This is the metal centre of a driven cart wheel.

- Tread: polyurethane, bonded on; 250 mm outside, 20 mm thick, 120 mm wide.
- Shaft seat: 55 mm k6. A 65 mm collar stops one end of the hub, 60 mm from the wheel's middle; a 65 mm spacer clamps the other, also at 60 mm.
- The seat ends 1 mm inside the spacer's side.
- Key: 16 × 10 × 100 mm, sunk 6 mm into the shaft.
- Weight on the wheel: up to 17 kN.
- Torque: 750 N m when the brake drops in.
- Speed 25.5 rpm, on dusty concrete.
- 200 a year.

The tread fixes a 210 mm rim, 120 mm wide, and the shaft a hub of the same width. Cut from solid bar, that would start at 33 kg; cast with a web between hub and rim, it weighs about 20 kg. I choose sand-cast steel, as a pattern is cheap enough to tool for 200 a year.

The web is 28 mm thick and central, so the mould parts at the middle. Hub and rim have 2 degrees of draft, and 8 mm fillets where they join the web. The rim is 17 mm thick at its edge.

The faces, the rim and the 55 mm bore are turned, and the keyway is broached right through. Braking puts 750 N m / 27.5 mm = 27 kN on the key. Over 84 × 4 mm in the hub that is 81 N/mm². The 104 mm hub leaves 20 mm of steel above the keyway.

CAD program (build123d, mm):

```python
"""Drive core."""

from math import radians, tan
from build123d import *

LEAD_IN = 1
WHEEL_R, WHEEL_W, TREAD_T = 125, 120, 20
CORE_R, RIM_IN, HUB_R, CORE_WEB, CORE_DRAFT = WHEEL_R - TREAD_T, 88, 52, 28, 2
SEAT_D = 55
WHEEL_KEY = (16, 10, 100, 6)


def keyway_top(d, key):
    return d / 2 + key[1] - key[3] + 0.3


def wheel_casting(stock=0):
    """Hub, web and rim; with stock, as cast."""
    face, web, slope = WHEEL_W / 2 + stock, CORE_WEB / 2, tan(radians(CORE_DRAFT))
    lean, rise = (WHEEL_W / 2 - web) * slope, stock * slope
    half = [(0, face), (HUB_R - rise, face), (HUB_R + lean, web), (RIM_IN - lean, web), (RIM_IN + rise, face), (CORE_R + stock, face)]
    parting = [(CORE_R + stock + face * slope, 0)] if stock else []
    with BuildPart() as p:
        with BuildSketch(Plane.XZ) as s:
            Polygon(*half, *parting, *[(r, -z) for r, z in half[::-1]], align=None)
            fillet([v for v in s.vertices() if abs(abs(v.Y) - web) < 0.01], 8)
        revolve(axis=Axis.Z)
    return p.part


with BuildPart() as p:
    add(wheel_casting())
    Hole(SEAT_D / 2)
    chamfer(p.edges(Select.LAST).filter_by(GeomType.CIRCLE), LEAD_IN)
    Box(keyway_top(SEAT_D, WHEEL_KEY), WHEEL_KEY[0], WHEEL_W, align=(Align.MIN, Align.CENTER, Align.CENTER), mode=Mode.SUBTRACT)

result = p.part
```
